Each drone has four control surfaces, each moved by a small servo lying on its side in the foam. I need the removable tray that holds it: 400 a year. The starboard servos mirror the port ones, and one tray has to serve both.

Datum: x along the servo's output shaft from the arm's plane, y aft from the middle of its case, z up from the hinge line's height. The case fills x -30.1 to -7.4, y ±11.4, z -10.1 to 2.1. Its ears, 2.5 mm thick and 32.3 mm long, bear at x -14.2, with screws at y ±13.9, z -4. The 17 mm arm points down and 28° aft, and swings ±27° in the plane x 0, from a shaft at y 5.3. Round the shaft, a collar 11.6 mm across reaches from the case to x -3.4. The rod pulls with up to 36 N along y.

Two rails in the foam face down at z -7, with pilot holes at x -34.6 and 7.6, y ±13. Between them the pocket is 36.7 x 35.6 mm and reaches up to z 2.5. On the tail, the recess below the rails is 54 x 45 mm. Air flows past underneath.

The servo has to come out for repair, so it is screwed to the tray and the tray to the rails. Posts, a slot and a blister in one thin part suit sintered PA12, dyed black.

The base is a plate 53 x 44 mm and 1.2 mm thick, which fills the tail's recess with 0.5 mm to spare all round. Four 2.5 mm holes match the rails.

The case reaches 3.1 mm below the rails' faces, so the plate bulges under it. The blister keeps 1.2 mm of wall below the servo and stands only 3.2 mm below the plate.

Two posts, 7 mm thick, rise to z 1.5 and carry the ears in a 2.8 mm slot. The rod's 36 N runs along the ears, so the case's close pocket, 0.2 mm a side, takes it as well as the screws. Those cut into 1.7 mm pilot holes. A slot 36 mm long and about 6 mm wide lets the arm swing. The tray is alike fore and aft, so it serves starboard when turned round.

CAD program (OpenSCAD, mm):

```openscad
// Servo tray. x from the servo arm's plane, y aft from the middle of the case, z up from the hinge line's height.

$fn = 96;
eps = 0.01;

FIT = 0.1;  // glue line or sliding play, a side
HINGE_RISE = 7;
SERVO_AXIS = [-50, -4];
TRAY_T = 1.2;
TRAY_X = [-40, 13];
TRAY_L = 44;
TRAY_R = 4;
RAIL = [5.5, 35.8, 6];  // glued into the foam, for the tray's screws
RAIL_X = [-34.6, 7.6];
RAIL_PITCH = 26;
MICRO_SERVO = [22.8, 12.2, 32.3, 27.8];  // the micro servo case: length, width, ears, pitch
EAR_T = 2.5;
MICRO_EAR_X = -14.2;

function about(middle, size) = [middle - size / 2, middle + size / 2];

SERVO_BAY = [RAIL_X[0] + RAIL[0] / 2, RAIL_X[1] - RAIL[0] / 2];  // between the rails
TRAY_SCREWS = [for (x = RAIL_X, y = about(0, RAIL_PITCH)) [x, y]];

length = MICRO_SERVO[0];
width = MICRO_SERVO[1];
ears = MICRO_SERVO[2];
pitch = MICRO_SERVO[3];
floor_z = SERVO_AXIS[1] - width / 2 - FIT;
x0 = SERVO_BAY[0];
x1 = SERVO_BAY[1];

// A box by its spans.
module block(x, y, z) {
    translate([x[0], y[0], z[0]])
        cube([x[1] - x[0], y[1] - y[0], z[1] - z[0]]);
}

module rounded_rectangle(size, r) {
    offset(r = r)
        square([size[0] - 2 * r, size[1] - 2 * r], center = true);
}

module plate() {
    translate([0, 0, -HINGE_RISE - TRAY_T])
        linear_extrude(TRAY_T)
            difference() {
                translate([(TRAY_X[0] + TRAY_X[1]) / 2, 0])
                    rounded_rectangle([TRAY_X[1] - TRAY_X[0], TRAY_L], TRAY_R);
                for (p = TRAY_SCREWS)
                    translate(p) circle(r = 1.25);
            }
}

// blister over the case
module blister() {
    translate([(x0 - 4) / 2, 0, floor_z - TRAY_T])
        linear_extrude(-HINGE_RISE - floor_z + eps)
            rounded_rectangle([-4 - x0, ears + 6], 3);
}

difference() {
    union() {
        plate();
        blister();
        block([MICRO_EAR_X - 7, MICRO_EAR_X], about(0, ears + 2), [-HINGE_RISE - eps, 1.5]);  // posts for the ears
    }
    block([x0 + 1, -7], about(0, length + 0.4), [floor_z, 5]);
    block([-8, -3], about(0, length + 0.4), [floor_z, 5]);
    block([MICRO_EAR_X, MICRO_EAR_X + EAR_T + 0.3], about(0, ears + 0.6), [floor_z, 5]);
    block([-3.3, x1 - 2], about(0, TRAY_L - 8), [-20, 5]);  // the arm swings here
    for (y = about(0, pitch))
        translate([MICRO_EAR_X + eps, y, SERVO_AXIS[1]])
            rotate([0, -90, 0])
                cylinder(d = 1.7, h = 7 + 2 * eps);
}
```
